- Job: backbone of a small indoor tracked robot. It carries two gearmotors, two idler axles and a deck.
- Datum: centre of its top face; x across, y along, z up.
- Gearmotors, 33 mm across, lie crosswise inside. Their mounting faces are at x = 41 and -41, with shafts at y = -58 and +58, z = -20.
- Each motor has an 8 mm bush, 2 mm proud, and two M3 threads at z = -10 and -30, 7 mm nearer the middle than the shaft.
- M3 idler axles: y = +58 on the +x side, -58 on the other, z = -20. Each must slide at least 4 mm along y.
- Deck posts: M3 studs at (±30.5, -19.5) and (±30.5, 62.5).
- Motor leads pass up through the top.
- Load at each axle, at x = ±65.5: 18 N upward and 32 N along y.
- Room: 87 mm between the tracks; nothing below z = -41.
- 3,000 a year.

The frame has to hold four axle points at the corners and a flat top between them, which suits one bent sheet. I use 2 mm 5052-H32, laser-cut with all its holes and bent twice at a 2 mm inside radius.

Four legs, 40 mm long and 38.5 mm deep, carry the axles. Between them the top runs out flat, 78 mm wide. The weakest leg section is at the idler, where a slot and a hole leave 29 mm. There 18 N at 23.5 mm bends the sheet at 423 / 19.3 = 22 MPa, and the 32 N pull twists it at about 19 MPa. Even a 10 mm strip beside the top's slots, taking all the bending, would see only 423 / 6.7 = 63 MPa.

An 8.3 mm hole takes each motor's bush. The idler slot is 7.6 x 3.2 mm, so a 3 mm bolt slides 4.6 mm. Slots in the top let the leads through. Overall width is 86 mm, which leaves 0.5 mm to each track.

The model, in CadQuery:

```python
"""Frame."""

import cadquery as cq

M3_CLEAR = 3.4
SPARE_HOLE = 3.2
PITCH, TEETH, LINKS = 8, 20, 49
AXLE_Y = (LINKS - TEETH) * PITCH / 4
FRAME_L, FRAME_W, SHEET = 140, 86, 2
BEND_R = 2  # as tight as the alloy bends
LEG_L, LEG_H, LEG_CORNER, AXLE_DROP = 40, 38.5, 4, 20
LEG_OUT = FRAME_W / 2
LEG_IN = LEG_OUT - SHEET
WAIST = 2 * (LEG_IN - BEND_R)
POST_X, POST_REAR, POST_FRONT = 30.5, 62.5, -19.5
POSTS = [(s * POST_X, y) for y in (POST_FRONT, POST_REAR) for s in (1, -1)]
FRAME_HOLES = [(9.5, 0.5), (-9.5, 0.5), (28, -7), (-20, -7)]
SIDE_SLOT_X, SIDE_SLOT_Y, SIDE_SLOT_L, SIDE_SLOT_W = 28.5, 41, 31, 4
CROSS_SLOT_Y, CROSS_SLOT_PITCH, CROSS_SLOT_W = 35, 9.2, 3.6
CROSS_SLOTS = [(0, 40), (2, 28), (2, 20), (2, 12)]  # middle and length, from the inside out
TENSION_SLOT, TENSION_W, TENSION_IN = 7.6, 3.2, 1.1  # length, width, middle from the axle: the axle slides 4.6, more than the 4 of one link
IDLER_LEG_HOLES = [(45, AXLE_DROP), (36, 29)]  # from the middle, below the top
SHAFT_OFFSET = 7
NOSE_HOLE = 8.3
MOUNT_SPAN = 20


def cutout(plane, x, y, length, width, angle=0):
    shape = cq.Workplane(plane).center(x, y)
    shape = shape.circle(width / 2) if length == width else shape.slot2D(length, width, angle)
    return shape.extrude(SHEET)


def frame_top_cutouts():
    """Slots and holes of the top: (x, y, length, width, angle)."""
    cuts = [(x, y, M3_CLEAR, M3_CLEAR, 0) for x, y in POSTS + [(POST_X, -POST_REAR), (-POST_X, -POST_REAR)]]
    cuts += [(x, y, SPARE_HOLE, SPARE_HOLE, 0) for x, y in FRAME_HOLES]
    for end in (1, -1):
        cuts += [(x, end * (CROSS_SLOT_Y + i * CROSS_SLOT_PITCH), length, CROSS_SLOT_W, 0) for i, (x, length) in enumerate(CROSS_SLOTS)]
        cuts += [(side * SIDE_SLOT_X, end * SIDE_SLOT_Y, SIDE_SLOT_L, SIDE_SLOT_W, 90) for side in (1, -1)]
    return cuts


def frame_leg_cutouts():
    """Slots and holes of the two right legs: (y, depth below the top, length along y, width)."""
    cuts = [(-AXLE_Y, AXLE_DROP, NOSE_HOLE, NOSE_HOLE), (AXLE_Y - TENSION_IN, AXLE_DROP, TENSION_SLOT, TENSION_W)]
    cuts += [(SHAFT_OFFSET - AXLE_Y, AXLE_DROP + s * MOUNT_SPAN / 2, M3_CLEAR, M3_CLEAR) for s in (1, -1)]
    return cuts + [(y, depth, M3_CLEAR, M3_CLEAR) for y, depth in IDLER_LEG_HOLES]


outside = (
    cq.Workplane(origin=(0, 0, -LEG_H))
    .box(FRAME_W, FRAME_L, LEG_H, centered=(True, True, False))
    .edges("|Y and >Z")
    .fillet(BEND_R + SHEET)
)
inside = (
    cq.Workplane(origin=(0, 0, -SHEET - LEG_H))
    .box(2 * LEG_IN, FRAME_L, LEG_H, centered=(True, True, False))
    .edges("|Y and >Z")
    .fillet(BEND_R)
)
# The waist leaves four legs
waist = cq.Workplane().rarray(WAIST + LEG_L, 1, 2, 1).box(LEG_L, FRAME_L - 2 * LEG_L, 2 * LEG_H)
frame = outside.cut(inside).cut(waist).edges("|X and <Z").fillet(LEG_CORNER)

top = cq.Plane(origin=(0, 0, -SHEET), xDir=(1, 0, 0), normal=(0, 0, 1))
for x, y, length, width, angle in frame_top_cutouts():
    frame = frame.cut(cutout(top, x, y, length, width, angle))

for side in (1, -1):
    leg = cq.Plane(origin=(side * LEG_IN, 0, 0), xDir=(0, side, 0), normal=(side, 0, 0))
    for y, depth, length, width in frame_leg_cutouts():
        frame = frame.cut(cutout(leg, y, -depth, length, width))

result = frame
```
